The elbow links a robot's upper arm to its forearm. Datum: the elbow axis, running left to right, at the arm's middle plane.

- Elbow drive, from the left: joint face at 78 mm left, flange seat 58 mm further in, 90 mm pilot, twelve M4 on a 102 mm circle. Its flange is 114 mm across, and its tail reaches 84 mm right, under a screwed-on cap.
- Forearm gear, on a forward axis 100 mm above the datum: face 59 mm ahead, 60 mm pilot, twelve M3 on a 54 mm circle put in from behind, body 80 mm. An 80 × 90 × 5 mm seal surrounds it. The forearm starts 77 mm ahead.
- Twist motor: 40 mm square, 119.5 mm long, parallel to the forearm axis and 37 mm to its left, flange above the elbow axis and body behind it. Its belt is tensioned by sliding the motor.
- A wire bundle passes between both drives.

Peak torque is 165 Nm at the elbow and 43 Nm at the forearm. Clay slurry outside. 300 a year; the shoulder lifts this part, so keep it light.

Two crossing drives, a motor and wires need a hollow body with accurate seats at right angles. I sand cast it in A356 round one core, treat it to T6 and mill it from six directions.

A barrel of 145 mm surrounds the elbow drive, with a 12 mm bulkhead for its screws. At 4 kN each, twelve M4 hold 12 × 4000 × 0.15 × 0.051 = 367 Nm, over twice the peak. The upper body is 142 mm wide beside the motor and narrows to 118 mm at the nose. Its walls are 4 mm.

The motor's plate stands on two tapered posts, about 62 mm long, rising from the nose wall. A web ties each to the side wall, so the belt's pull doesn't bend a free post. The back is open on a slanted seam, where core, motor and screwdriver pass.

The junctions of barrel, posts and bosses are thick beside 4 mm walls and may hold small voids. The first castings should be X-rayed.

CAD program (CadQuery, mm):

```python
"""Elbow block."""

from math import asin, atan2, cos, degrees, hypot, radians, sin, sqrt, tan
import cadquery as cq

ELBOW_OFFSET = 100
KEY_W, KEY_L, KEY_DEEP = 5, 6, 1.5  # the key's slot in each link
WALL = 5
THIN_WALL = 4
DRAFT, STOCK, CORE_PRINT = 1, 2, 20
JOINT_GAP = 1
LEAD_IN = 0.5
PRESS = 0.02
K5 = 0.01  # interference of a bearing's ring, or its play where it slides
PITCH = {2: 0.4, 2.5: 0.45, 3: 0.5, 4: 0.7, 5: 0.8, 6: 1, 8: 1.25, 10: 1.5}
CLEAR = {2: 2.4, 2.5: 2.9, 3: 3.4, 4: 4.5, 5: 5.5, 6: 6.6, 8: 9}


def polar(r, angle, x=0, y=0):
    return (x + r * cos(radians(angle)), y + r * sin(radians(angle)))


def circle_of(pcd, count, first=0):
    return [polar(pcd / 2, first + 360 * k / count) for k in range(count)]


def corners(w, h, x=0, y=0):
    return [(x + i * w / 2, y + j * h / 2) for i, j in ((1, 1), (-1, 1), (-1, -1), (1, -1))]


GEAR25 = dict(outer=circle_of(102, 12, 15), m=4)
DRIVE_SEAT = -58
HOUSING_D = 90
BRACKET_BOLTS = [(40.5, 7), (40.5, -7)]
BRACKET_FOOT = 36
BRACKET_W = 24
DRIVE_RECESS = 115
BULKHEAD = 12
DOG_PIN = (63.5, 0)
DOG_PIN_DEEP = 12
DOG_BOLTS = [polar(DOG_PIN[0], angle) for angle in (13, -13)]
BARREL_R, TIP_R, TIP_AT, BARREL_RIGHT, LINK_Y = 72.5, 24, 92, -82, 78
BARREL_LEFT = LINK_Y - JOINT_GAP
BARREL_ROOM = 70  # half the length of the room inside
FLANK = degrees(asin((BARREL_R - TIP_R) / TIP_AT))
CAP_BOLTS = [(106, 0), (0, 63), (-63, 0), (0, -63)]
BARREL_EARTH = polar(59, -135)
ELBOW_TIP = 180 - FLANK
ELBOW_STOP = 270
CROWN, CROWN_R, EDGE_R = 59, 105, 7
BLOCK_HALF, NOSE_HALF, BLOCK_LOW, TAPER_FROM, TAPER_TO, NOSE_X = 71, 59, 46, -18, 16, 76
SEAM_X = -100
SEAM_SLANT = 9
TAIL_X = -140
TAIL_BOLTS = corners(127, 62, 0, -9)
GREASE_X, GREASE_OFF, GREASE_Y = 54, 18.5, -7  # the two ways run above and below the J4 axis and open inside the circular spline
GREASE_INLET, GREASE_VENT = (GREASE_X, ELBOW_OFFSET - GREASE_OFF), (GREASE_X, ELBOW_OFFSET + GREASE_OFF)
NAME_PAD, NAME_PAD_H = (41, 61, 34), 0.8  # x from, x to, half its width
TWIST_WALL_X, TWIST_BOSS_X, TWIST_SEAL_D, TWIST_SEAL_W = 47, 44, 90, 5
POST_D, POST_ROOT_D, POST_L = 12, 15, 63
TWIST_BRACKET_X, TWIST_BRACKET_R, TWIST_BRACKET_BOSS, TWIST_BUNDLE_R = -79, 75, 7, 4.7  # the harness is tied on the J4 axis, far behind the gear
GEAR17 = dict(od=80, spline=60, inner=circle_of(54, 12))
TWIST_GEAR_X = 59
TWIST_STOP_R = 50
INPUT_SEAL_DEEP = 12.5
TWIST_CENTRES = 37
MOTOR_PLATE_T, MOTOR_PLATE_BOLTS = 4, [(0, 29), (0, -29)]
STOP_PIN = 5
STOP_PIN_DEEP = 15


def up(z, x=0, y=0):
    return cq.Plane((x, y, z), (1, 0, 0), (0, 0, 1))


def left(y, x=0, z=0):
    return cq.Plane((x, y, z), (1, 0, 0), (0, 1, 0))


def right(y, x=0, z=0):
    return cq.Plane((x, y, z), (1, 0, 0), (0, -1, 0))


def front(x, y=0, z=0):
    return cq.Plane((x, y, z), (0, 1, 0), (1, 0, 0))


def back(x, y=0, z=0):
    return cq.Plane((x, y, z), (0, -1, 0), (-1, 0, 0))


def turned(plane, angle):
    return plane.rotated((0, 0, angle))


def shifted(plane, x=0, y=0, z=0):
    """The plane, moved along its own axes."""
    return cq.Plane(plane.toWorldCoords((x, y, z)), plane.xDir, plane.zDir)


def on_twist(x):
    return front(x, 0, ELBOW_OFFSET)


def lean(length):
    return length * tan(radians(DRAFT))


def oblong(w, h, r=0):
    sketch = cq.Sketch().rect(w, h)
    return sketch.vertices().fillet(r) if r else sketch


def slab(plane, w, h, length, r=0):
    return cq.Workplane(plane).placeSketch(oblong(w, h, r)).extrude(length)


def disc(plane, d, length):
    return cq.Workplane(plane).circle(d / 2).extrude(length)


def teardrop(plane, r, tip_r):
    """Two circles and their tangents; the small one lies on +X, where the flanks have the barrels' slope."""
    touch = 90 - FLANK
    return (
        cq.Workplane(plane)
        .moveTo(*polar(r, touch))
        .threePointArc((-r, 0), polar(r, -touch))
        .lineTo(*polar(tip_r, -touch, TIP_AT))
        .threePointArc((TIP_AT + tip_r, 0), polar(tip_r, touch, TIP_AT))
        .close()
    )


def crowned(half, low=None, inset=0):
    """Section of elbow block and forearm: flat sides under a crown; low is the height of the lower corners where the underside is flatter."""
    half, top, radius = half - inset, CROWN - inset, CROWN_R - inset
    edge = top - radius + sqrt(radius**2 - half**2)
    low = -edge if low is None else low + inset
    return (
        cq.Sketch()
        .segment((half, low), (half, edge))
        .arc((half, edge), (0, top), (-half, edge))
        .segment((-half, edge), (-half, low))
        .arc((-half, low), (0, -top), (half, low))
        .assemble()
        .vertices()
        .fillet(EDGE_R)
    )


def spun(points):
    """A tool turned about Z from its half section."""
    return cq.Workplane("XZ").polyline(points).close().revolve(360, (0, 0), (0, 1)).val()


def bore(plane, d, depth, fit=False):
    """A round seat below the plane; one that fits has a lead-in."""
    mouth = [(d / 2 + LEAD_IN, 0), (d / 2, -LEAD_IN)] if fit else [(d / 2, 0)]
    tool = spun([(0, 0), *mouth, (d / 2, -depth), (0, -depth)])
    return cq.Workplane(obj=tool.moved(cq.Location(plane)))


def holes(plane, spots, d, depth, kind="drill", jig=False):
    """Holes below the plane: "drill", "tap", "ream", or "flat" for counterbores and spot faces. jig: drilled in a jig, with a long drill."""
    drill, deep = d, depth
    if kind == "tap":
        drill, deep = d - PITCH[d], depth + 2 * PITCH[d]
    elif kind == "ream":
        drill, deep = d - 0.2, depth + (0 if jig else 1)
    point = 0 if kind == "flat" else drill / 2 / tan(radians(59 if jig else 70))
    steps = [(d / 2, -depth), (drill / 2, -depth)] if drill != d else []
    tool = spun([(0, 0), (d / 2, 0), *steps, (drill / 2, -deep), (0, -deep - point)])
    return cq.Workplane(plane).pushPoints(spots).eachpoint(lambda loc: tool.moved(loc), True)


def facing(plane, w, h, stock=2 * STOCK):
    """An open flat, w by h about the plane's origin."""
    return slab(plane, w, h, stock + 1)


ELBOW_FACE = left(LINK_Y)
ELBOW_RIM = turned(right(BARREL_RIGHT), ELBOW_TIP)
SEAM_FACE = cq.Plane((SEAM_X, 0, ELBOW_OFFSET), (0, -1, 0), (-cos(radians(SEAM_SLANT)), 0, sin(radians(SEAM_SLANT))))
TWIST_MOTOR_FACE = back(MOTOR_PLATE_T, TWIST_CENTRES, ELBOW_OFFSET)
ELBOW_DRIVE_FACE = turned(ELBOW_FACE, -ELBOW_TIP)
ELBOW_STOP_FACE = turned(left(BARREL_LEFT), -ELBOW_STOP)
TWIST_BRACKET_FACE = turned(back(TWIST_BRACKET_X, 0, ELBOW_OFFSET + TWIST_BUNDLE_R + TWIST_BRACKET_R), -90)


def drive_room(face, wide):
    """The cored room round a large gear, with its mouth and the hole for the motor."""
    mouth, pilot, floor = DRIVE_RECESS / 2 - STOCK, HOUSING_D / 2 - STOCK, DRIVE_SEAT + STOCK
    under = DRIVE_SEAT - BULKHEAD - 2
    room = (
        cq.Workplane("XZ")
        .moveTo(0, CORE_PRINT)
        .lineTo(mouth - 1, CORE_PRINT)
        .lineTo(mouth, -9)
        .lineTo(wide, -13)
        .lineTo(wide, floor + 3)
        .tangentArcPoint((wide - 3, floor), relative=False)
        .lineTo(pilot, floor)
        .lineTo(pilot, under)
        .lineTo(0, under)
        .close()
        .revolve(360, (0, 0), (0, 1))
    )
    return cq.Workplane(obj=room.val().moved(cq.Location(face)))


def barrel_mouth(rim):
    """The cored opening under a motor cap, between the lugs of its screws and of the earth screw."""
    mouth = teardrop(shifted(rim, z=-20), BARREL_R - WALL - 1, TIP_R - WALL - 1).extrude(20 + CORE_PRINT, taper=DRAFT)
    for x, y in [*CAP_BOLTS, BARREL_EARTH]:
        lug = shifted(turned(rim, degrees(atan2(y, x))), x=hypot(x, y) + 8, z=CORE_PRINT + 1)
        inner = oblong(30, 14, 6).moved(cq.Location((0, 0, -CORE_PRINT - 22)))
        mouth = mouth.cut(cq.Workplane(lug).placeSketch(oblong(32, 16, 7), inner).loft())
    return mouth


def block_body(inset, end, seam):
    """The block from the slanted seam to its nose, or the room inside it."""
    wide = crowned(BLOCK_HALF, BLOCK_LOW - ELBOW_OFFSET, inset)
    narrow = crowned(NOSE_HALF, None, inset)
    taper = (
        cq.Workplane(on_twist(TAPER_FROM))
        .placeSketch(wide, narrow.moved(cq.Location((0, 0, TAPER_TO - TAPER_FROM))))
        .loft(ruled=True)
    )
    return (
        cq.Workplane(on_twist(TAIL_X))
        .placeSketch(wide)
        .extrude(TAPER_FROM - TAIL_X)
        .union(taper)
        .union(cq.Workplane(on_twist(TAPER_TO)).placeSketch(narrow).extrude(end - TAPER_TO))
        .cut(slab(shifted(SEAM_FACE, z=seam), 400, 400, 100))
    )


def elbow_block_skin():
    swell = lean(-BARREL_RIGHT)
    behind, ahead, half = NAME_PAD
    plan = [(ahead + lean(half), 0), (ahead, half), (behind, half), (behind - lean(half), 0), (behind, -half), (ahead, -half)]
    pad_plan = cq.Sketch().face(cq.Wire.makePolygon([cq.Vector(x, y, 0) for x, y in plan], close=True)).vertices(">Y or <Y").fillet(3)
    pad = (
        cq.Workplane(on_twist(TAPER_TO))
        .placeSketch(crowned(NOSE_HALF, None, -NAME_PAD_H))
        .extrude(NOSE_X)
        .intersect(cq.Workplane(up(ELBOW_OFFSET)).placeSketch(pad_plan).extrude(2 * CROWN))
    )
    return (
        teardrop(shifted(ELBOW_RIM, z=BARREL_RIGHT), BARREL_R + swell, TIP_R + swell)
        .extrude(STOCK - BARREL_RIGHT, taper=DRAFT)
        .union(cq.Workplane(left(0)).circle(BARREL_R + swell).extrude(BARREL_LEFT + STOCK, taper=DRAFT))
        .union(block_body(0, NOSE_X + STOCK, STOCK))
        .union(pad)
    )


def elbow_block_room():
    wall = on_twist(TWIST_WALL_X)  # from it stand the sleeve of the J4 gear and its ribs; the wide one holds the grease ways
    room = (
        block_body(THIN_WALL, NOSE_X - 2 * TWIST_SEAL_W, -14)
        .cut(disc(wall, GEAR17["od"] + 13, NOSE_X))
        .cut(slab(wall, 14, 2 * CROWN, NOSE_X))
        .cut(slab(shifted(wall, x=NOSE_HALF / 2), NOSE_HALF, 8, NOSE_X))
        .cut(slab(shifted(wall, x=-NOSE_HALF / 2), NOSE_HALF, 50, NOSE_X))
        .cut(disc(on_twist(TWIST_BOSS_X), 38, NOSE_X))
        .union(
            teardrop(shifted(ELBOW_RIM, z=BARREL_RIGHT + THIN_WALL), BARREL_R - THIN_WALL + 0.5, TIP_R - THIN_WALL + 0.5)
            .extrude(BARREL_ROOM - THIN_WALL)
        )
        .union(disc(left(-10), 2 * (BARREL_R - THIN_WALL) + 0.6, BARREL_ROOM + 10).faces("|Y").edges().fillet(2))
        .cut(disc(shifted(ELBOW_FACE, z=DRIVE_SEAT + STOCK), 2 * BARREL_R - 7, -BULKHEAD - STOCK))
    )

    for x, y in MOTOR_PLATE_BOLTS:  # the posts of the J4 motor stand on the nose wall, each with a web to the side wall
        post = spun([(0, -POST_L), (POST_ROOT_D / 2, -POST_L), (POST_D / 2, STOCK), (0, STOCK)])
        room = room.cut(cq.Workplane(obj=post.moved(cq.Location(shifted(TWIST_MOTOR_FACE, x, y)))))
        web = shifted(TWIST_MOTOR_FACE, (TWIST_CENTRES - BLOCK_HALF) / 2, y, -STOCK)
        room = room.cut(slab(web, BLOCK_HALF - TWIST_CENTRES, WALL, STOCK - POST_L))

    side = [(50, -49), (52, -35), (63, -32), (63, 12), (58, 22), (58, 25), (36, 43), (14, 50)]
    opening = [*side, *[(-x, z) for x, z in side[::-1]]]
    tail = cq.Sketch().face(cq.Wire.makePolygon([cq.Vector(x, z, 0) for x, z in opening], close=True)).vertices().fillet(2)
    return (
        room.union(drive_room(ELBOW_FACE, DRIVE_RECESS / 2 + 3))
        .cut(slab(shifted(ELBOW_STOP_FACE, x=DOG_PIN[0], z=-1), 20, 46, -DOG_PIN_DEEP - 8, 6))
        .union(barrel_mouth(ELBOW_RIM))
        .union(disc(on_twist(TWIST_BOSS_X - 1), 21, 24))
        .union(disc(on_twist(TWIST_GEAR_X + 2 + STOCK), GEAR17["od"], NOSE_X - TWIST_GEAR_X + CORE_PRINT))
        .union(cq.Workplane(shifted(SEAM_FACE, z=-16)).placeSketch(tail).extrude(16 + CORE_PRINT))
        # boss of the harness bracket
        .cut(slab(shifted(TWIST_BRACKET_FACE, x=BRACKET_BOLTS[0][0] - 8, z=STOCK), 26, BRACKET_W + 2, -STOCK - TWIST_BRACKET_BOSS, 3))
    )


block = elbow_block_skin().cut(elbow_block_room())

# end of the barrel
block = block.cut(facing(left(BARREL_LEFT), 152, 152, STOCK))

# seats of the joint seal and the drive, pilot of the drive, drive screws
drive_seat = shifted(ELBOW_DRIVE_FACE, z=DRIVE_SEAT)
block = (
    block.cut(bore(shifted(ELBOW_DRIVE_FACE, z=-JOINT_GAP), DRIVE_RECESS, DOG_PIN_DEEP + 11, fit=True))
    .cut(bore(shifted(drive_seat, z=STOCK + 1), DRIVE_RECESS, STOCK + 1))
    .cut(bore(drive_seat, HOUSING_D, BULKHEAD + 1, fit=True))
    .cut(holes(drive_seat, GEAR25["outer"], GEAR25["m"], BULKHEAD + 1.5, "tap", jig=True))
)

# screws and dowel of the stop dog
block = (
    block.cut(holes(ELBOW_STOP_FACE, DOG_BOLTS, 5, DOG_PIN_DEEP + 1.5, "tap"))
    .cut(holes(ELBOW_STOP_FACE, [DOG_PIN], 6 - PRESS, DOG_PIN_DEEP, "ream"))
)

# seat of the motor cap, cap screws, earth screw
block = (
    block.cut(facing(shifted(ELBOW_RIM, x=22), 196, 152, 3 * STOCK))
    .cut(holes(ELBOW_RIM, CAP_BOLTS, 5, 8.5, "tap"))
    .cut(holes(ELBOW_RIM, [BARREL_EARTH], 4, 7, "tap"))
)

# grease ports and grease ways
block = (
    block.cut(holes(right(-NOSE_HALF), [GREASE_INLET, GREASE_VENT], 6, 8, "tap"))
    .cut(holes(right(-NOSE_HALF), [GREASE_INLET, GREASE_VENT], 4, NOSE_HALF + GREASE_Y, jig=True))
)

# nose, with the room, seal and pilot of the J4 gear
block = (
    block.cut(facing(on_twist(NOSE_X), 2 * NOSE_HALF + 4, 2 * CROWN + 4, STOCK))
    .cut(bore(on_twist(NOSE_X), GEAR17["od"] + 4, NOSE_X - TWIST_GEAR_X - 2))
    .cut(bore(on_twist(NOSE_X), TWIST_SEAL_D, TWIST_SEAL_W + LEAD_IN, fit=True))
    .cut(bore(on_twist(TWIST_GEAR_X + 2), GEAR17["spline"], 2, fit=True))
)

# way of the input shaft, seats of the 6804 and the input seal
block = (
    block.cut(bore(on_twist(TWIST_GEAR_X), 24, TWIST_GEAR_X - TWIST_BOSS_X + 1))
    .cut(bore(on_twist(TWIST_GEAR_X), 32 - K5, 7, fit=True))
    .cut(bore(on_twist(TWIST_GEAR_X - 7), 28, INPUT_SEAL_DEEP - 7, fit=True))
)

# mouths of the grease ways, J4 gear screws, J4 stop pin
block = (
    block.cut(holes(on_twist(TWIST_GEAR_X), [(GREASE_Y, GREASE_OFF), (GREASE_Y, -GREASE_OFF)], 3, TWIST_GEAR_X - GREASE_X))
    .cut(holes(on_twist(TWIST_GEAR_X), GEAR17["inner"], CLEAR[3], TWIST_GEAR_X - TWIST_WALL_X + 1))
    .cut(holes(on_twist(NOSE_X), [(0, TWIST_STOP_R)], STOP_PIN - PRESS, STOP_PIN_DEEP, "ream"))
)

# ends of the motor posts, spot faces of the J4 gear screws
block = (
    block.cut(holes(shifted(TWIST_MOTOR_FACE, z=STOCK + 1), MOTOR_PLATE_BOLTS, 14, STOCK + 1, "flat"))
    .cut(holes(back(TWIST_WALL_X - 1, 0, ELBOW_OFFSET), GEAR17["inner"], 10, STOCK + 1, "flat"))
)

# seat of the harness bracket, bracket screws, motor plate screws
block = (
    block.cut(slab(shifted(TWIST_BRACKET_FACE, x=BRACKET_FOOT + 7), 16, BRACKET_W + 10, STOCK + 1, 6.5))
    .cut(holes(TWIST_BRACKET_FACE, BRACKET_BOLTS, 3, TWIST_BRACKET_BOSS + 2, "tap", jig=True))
    .cut(holes(TWIST_MOTOR_FACE, MOTOR_PLATE_BOLTS, 4, 10, "tap", jig=True))
)

# seat of the elbow cap and the two rows of its screws
block = block.cut(facing(SEAM_FACE, 2 * BLOCK_HALF + 4, 2 * CROWN + 6, STOCK))
for y, z in TAIL_BOLTS[::2]:
    row = back(SEAM_X + z * tan(radians(SEAM_SLANT)) - 1, 0, ELBOW_OFFSET)
    block = block.cut(holes(row, [(y, z), (-y, z)], 4, 17.5, "tap"))

# slot of the mastering key, open at the link's edge
block = block.cut(slab(up(ELBOW_OFFSET + CROWN - KEY_DEEP, NOSE_X), 2 * KEY_L, KEY_W, KEY_DEEP + 0.5, 2.2))

result = block
```
